Each cord has two of these pins, for line and neutral: 200,000 a year. They carry 16 A from a power outlet into the cord. The datum is the front face of the plastic carrier that holds them.

- In front: a flat blade, 6 x 2 mm, standing out 15 mm, which must enter a sprung contact easily.
- In the carrier: a slot of 6.1 x 2.1 mm, 1.8 mm deep, then a round seat, 6.34 mm across and 1.6 mm deep, entered from behind. The pin must stay put while plastic is shot in around its rear, and let none through to the blade.
- Behind: a core of 1.5 mm², strands 1.6 mm across when loose, to be joined without solder. The room ends 12.5 mm back.
- Plugged and unplugged by hand, in dry air.

Flat blade, round collar and hollow tail in one piece suit cold forming from brass wire, which wastes almost no metal at 200,000 a year. C260 brass forms well and conducts well enough: 16 A over 11.7 mm² of blade is 1.4 A/mm². Nickel plating protects the sliding faces.

The blade's edges are rounded to 0.6 mm. Its tip is coined down to 1.4 mm thick over the first 0.9 mm and narrows to 4.4 mm, so it opens the contact gently.

The collar is 6.4 mm across and 1.6 mm thick. It presses into its seat with 0.06 mm of interference, fills it, and shuts the slot behind the blade.

The tail is a barrel of 3.4 mm with a 1.9 mm bore, 4.6 mm deep, wide enough for the loose strands. Crimping presses it solid round them, to 3.1 mm outside and 1.4 mm inside. It ends 9.5 mm behind the datum, which leaves 3 mm for plastic to cover the bare copper.

The part in CadQuery (millimetres):

```python
"""Line pin, drawn as crimped to its core. x runs back along the pin; the carrier's front face is at x = 20.

It is made with the tip coined and the barrel still open, 3.4 mm with a 1.9 mm bore; crimped=False draws that barrel, but not the coining.
"""

from math import sqrt
import cadquery as cq

PLAY = 0.2
LEAD_IN = 0.3
PIN_W = 6
PIN_T = 2
LINE_PIN_L = 15
CAVITY_L = 20
FLOOR_X = 23.4
TIP_L, TIP_W, TIP_T, PIN_R = 0.9, 4.4, 1.4, 0.6
COLLAR_D, COLLAR_X, PIN_END = 6.4, 21.8, 29.5
BARREL_D, BARREL_BORE, CRIMP_L = 3.4, 1.9, 4.6  # before crimping
COPPER_D = 1.4  # the strands, 1.6 across when loose, as the crimps compact them


def pin_profile(length, crimped):
    """Radius and x round a pin, from its tip to the floor of its barrel, which has a funnel until it is crimped."""
    tip, blade, floor, outer = CAVITY_L - length, PIN_W / 2 + 0.1, PIN_END - CRIMP_L, BARREL_D / 2
    if crimped:
        swaged = sqrt(BARREL_D**2 - BARREL_BORE**2 + COPPER_D**2) / 2
        barrel = [(outer, floor - PLAY), (swaged, floor + PLAY), (swaged, PIN_END), (COPPER_D / 2, PIN_END), (COPPER_D / 2, floor)]
    else:
        barrel = [(outer, PIN_END), (BARREL_BORE / 2 + LEAD_IN, PIN_END), (BARREL_BORE / 2, PIN_END - LEAD_IN), (BARREL_BORE / 2, floor)]
    return [(0, tip), (TIP_W / 2, tip), (blade, tip + 1.5), (blade, COLLAR_X), (COLLAR_D / 2, COLLAR_X), (COLLAR_D / 2, FLOOR_X), (outer, FLOOR_X), *barrel, (0, floor)]


def pin(length, crimped=True):  # a flat blade formed from wire
    tip = CAVITY_L - length
    part = (
        cq.Workplane("XY")
        .polyline([(x, r) for r, x in pin_profile(length, crimped)])
        .close()
        .revolve(360, (0, 0, 0), (1, 0, 0))
    )
    blade = (
        cq.Workplane("YZ", origin=(tip, 0, 0))
        .rect(PIN_W, PIN_T)
        .extrude(COLLAR_X - tip)
        .edges("|X")
        .fillet(PIN_R)
    )
    around = cq.Workplane("YZ", origin=(tip, 0, 0)).circle(PIN_W).extrude(COLLAR_X - tip).cut(blade)
    part = part.cut(around)
    if crimped:
        wedge = (
            cq.Workplane("XZ")
            .polyline([(tip, TIP_T / 2), (tip + TIP_L, PIN_T / 2), (tip, PIN_T / 2)])
            .close()
            .extrude(PIN_W, both=True)
        )
        part = part.cut(wedge).cut(wedge.mirror("XY"))
    return part


result = pin(LINE_PIN_L)
```
